Close the underside and both ends of an indoor mobile robot's lower chassis, with z measured from the floor and x and y from the chassis centre. It ties two upright 3 mm steel side plates whose inner faces stand at y ±137 mm; their edges run level at z 70, rise at 45° over the last 24 mm and end upright at x ±341, and each end meets the underside of its own top plate at z 246. Each end needs a way in of at least 200 × 90 mm for a hand and cable plugs, closed by a removable cover with four M4 screws at y ±120, z 111 and 229, in a dry hall, for 100 robots a year.

The job is to close three faces and keep two side plates parallel. One strip of 2 mm S235, laser-cut and folded, does all of it; separate ends would add two cross seams to weld and straighten.

- Four bends of 45°, at an inside radius of 2 mm, follow the side plates' edges, so the pan lies flush with them for welding.
- Its width is 274 mm, the full distance between the sides. Both long edges can be welded.
- The upright ends stop at z 246, under the top plates.
- Each end has a 220 × 100 mm opening with 8 mm corner radii, centred at z 170.
- Four 5.4 mm holes round each opening take pressed-in M4 nuts, because 2 mm of sheet is too thin for a durable M4 thread. Their centres lie 10 mm beyond the opening at the sides and 9 mm above and below it.

The pan is painted with the welded chassis.

The part in build123d (millimetres):

```python
"""Belly pan."""

from build123d import *

STEEL = 3
PAN_T = 2
CHASSIS_L, CHASSIS_W, CHASSIS_Z, CHASSIS_TOP, CHASSIS_BEVEL = 682, 280, 70, 248, 24
COVER_W, COVER_H, COVER_Z, COVER_EDGE = 256, 134, 170, 8
ACCESS_W, ACCESS_H = 220, 100  # opening behind an end cover
CLINCH = {4: (5.4, 7.9, 2), 5: (6.4, 8.7, 2), 6: (8.7, 11, 4)}  # hole, body, height


def corners(w, h, x=0, y=0):
    return [(x + i * w / 2, y + j * h / 2) for i in (-1, 1) for j in (-1, 1)]


def bent(plane, points, t):
    """Section of sheet that lies to the left of the points, bent to an inside radius of its thickness."""
    points = [Vector(p) for p in points]
    ways = [(b - a).normalized() for a, b in zip(points, points[1:])]
    lefts = [Vector(-w.Y, w.X) for w in (ways[0], *ways, ways[-1])]
    others = [p + (a + b) * (t / (1 + a.dot(b))) for p, a, b in zip(points, lefts, lefts[1:])]
    with BuildSketch(plane) as section:
        with BuildLine():
            Polyline(*points, *others[::-1], close=True)
        make_face()
        for p, q, a, b in zip(points[1:], others[1:], ways, ways[1:]):
            outer, inner = (p, q) if a.cross(b).Z > 0 else (q, p)
            fillet(section.vertices().sort_by_distance(outer)[0], 2 * t)
            fillet(section.vertices().sort_by_distance(inner)[0], t)
    return section.sketch


COVER_HOLES = corners(COVER_W - 2 * COVER_EDGE, COVER_H - 2 * COVER_EDGE)
BELLY = [(-CHASSIS_L / 2, CHASSIS_Z + CHASSIS_BEVEL), (CHASSIS_BEVEL - CHASSIS_L / 2, CHASSIS_Z), (CHASSIS_L / 2 - CHASSIS_BEVEL, CHASSIS_Z), (CHASSIS_L / 2, CHASSIS_Z + CHASSIS_BEVEL)]
INNER_W = CHASSIS_W - 2 * STEEL

top = CHASSIS_TOP - PAN_T
with BuildPart() as pan:
    extrude(bent(Plane.XZ, [(-CHASSIS_L / 2, top), *BELLY, (CHASSIS_L / 2, top)], PAN_T), INNER_W / 2, both=True)
    with BuildSketch(Plane.YZ):
        with Locations((0, COVER_Z)):
            RectangleRounded(ACCESS_W, ACCESS_H, 8)
            with Locations(*COVER_HOLES):
                Circle(CLINCH[4][0] / 2)
    extrude(amount=CHASSIS_L / 2, both=True, mode=Mode.SUBTRACT)

result = pan.part
```
